Inside a robot's spring balancer, a rod joins the eye on the arm to the plate that squeezes the springs, and holds their seats 693 mm apart. It slides through two bronze bushes of 38.26 mm bore and a wiper for 38.1 mm, over a stroke of 325 mm; at full stroke the inner bush ends 563 mm from the eye's seat, and an M24 × 2 stud reaching 32 mm into the rod meets it at the eye, an M24 × 2 screw reaching 33 mm at the plate. The pull is 8.5 to 24 kN, the screws are tightened with 350 N·m, dust reaches the outer end, and 400 are needed a year.

Bushes and wiper want a hard, smooth, round surface, and that can be bought. I saw the rod from 38.1 mm ground and chromed shafting. Its core is soft enough to tap.

Each end has an M24 × 2 thread 38 mm deep, so neither stud nor screw bottoms. The wall round the thread has π/4 × (38.1² − 24²) = 688 mm², or 35 MPa at 24 kN. The ends are ground square, because eye and plate are drawn hard against them.

350 N·m needs a spanner. Two flats, 32 mm across and 24 mm long, are centred 617 mm from the eye. There they stay clear of the inner bush at full stroke, and short of the drilled end. The section between them still has about 1,055 mm², or 23 MPa.

The part in FreeCAD (millimetres):

```python
"""Pull rod."""

import math

import FreeCAD as App
import Part
from FreeCAD import Vector

UP = Vector(0, 0, 1)
DOWN = Vector(0, 0, -1)
PITCH = {24: 2}
TAP_ROOM, DRILL_POINT = 3, 118  # pitches drilled past a blind thread; degrees
ROD_D = 38.1
ROD_LONG = 693
ROD_M = 24
ROD_TAPPED = 38
ROD_FLATS = (32, 24)


def tap_drill(m):
    return m - PITCH[m]


def run_on(m):
    """How far the drill goes past a blind thread."""
    return TAP_ROOM * PITCH[m]


def tapped_hole(point, way, m, depth):
    """Tools for a blind thread, which runs on as its core hole; way points into the material."""
    core, deep = tap_drill(m) / 2, depth + run_on(m)
    tip = core / math.tan(math.radians(DRILL_POINT / 2))
    return [
        Part.makeCylinder(m / 2, depth, point, way),
        Part.makeCylinder(core, deep, point, way),
        Part.makeCone(core, 0, tip, point + way * deep, way),
    ]


FLATS_Z = ROD_LONG - 2 * ROD_TAPPED

rod = Part.makeCylinder(ROD_D / 2, ROD_LONG)
rod = rod.makeChamfer(0.3, [e for e in rod.Edges if isinstance(e.Curve, Part.Circle)])

# wrench flats
for x in (-ROD_FLATS[0] / 2 - ROD_D, ROD_FLATS[0] / 2):
    corner = Vector(x, -ROD_D / 2, FLATS_Z - ROD_FLATS[1] / 2)
    rod = rod.cut(Part.makeBox(ROD_D, ROD_D, ROD_FLATS[1], corner))

# end threads
for z, way in ((0, UP), (ROD_LONG, DOWN)):
    for tool in tapped_hole(Vector(0, 0, z), way, ROD_M, ROD_TAPPED):
        rod = rod.cut(tool)

result = rod.removeSplitter()
Part.show(result)
```
